Painted wood-board panels, 9 mm thick, close the front of a steel-framed workshop bench. Each upper outer corner needs a cover that holds the panel to the frame and takes the knocks of passing trolleys.

Measured from the panel's upper outer corner, inward and down:
- M6 threads in the frame behind the panel lie at (25, 25), (25, 130) and (95, 25). The panel has 7 mm holes there.
- The leg behind is 50 mm wide and the rail 50 mm deep.
- The bench top lies directly above and overhangs the panel's face by 5 mm; the cover itself shouldn't stand out past it.
- Left and right corners are mirror images.
- Hands brush past it: no sharp edges.
- 600 a year, both sides together.

Three screws in an L call for a flat plate, and a flat plate turned over serves the other corner. One blank therefore covers all 600.

It is laser-cut from 3 mm mild steel, stiff enough to spread the screws' grip over the soft board and still 2 mm inside the top's overhang. The plate reaches 125 mm inward and 170 mm down, which leaves 30 mm beyond the last screw on the rail and 40 mm below the last on the leg. No screw sits in the inner lower corner, so a slanting edge cuts it away, from 55 mm wide at the foot to 55 mm deep at the inner end.

The holes are 6.6 mm, for M6 with some play. All corners are rounded to 3 mm; tumbling takes off the burr, and powder coating matches the frame.

The part in build123d (millimetres):

```python
"""Gusset."""

from build123d import *

CLEARANCE = {2.5: 2.9, 3: 3.4, 4: 4.5, 5: 5.5, 6: 6.6, 8: 9, 10: 11}
GUSSET, GUSSET_TIP, GUSSET_THICK, GUSSET_SCREWS = (125, 170), 55, 3, ((25, 25), (25, 130), (95, 25))  # screws: from the corner, inward and down

wide, high = GUSSET
with BuildPart() as gusset:
    with BuildSketch() as outline:
        Polygon((0, 0), (0, -high), (GUSSET_TIP, -high), (wide, -GUSSET_TIP), (wide, 0), align=None)
        fillet(outline.vertices(), 3)
        with Locations(*[(x, -down) for x, down in GUSSET_SCREWS]):
            Circle(CLEARANCE[6] / 2, mode=Mode.SUBTRACT)
    extrude(amount=GUSSET_THICK)

result = gusset.part
```
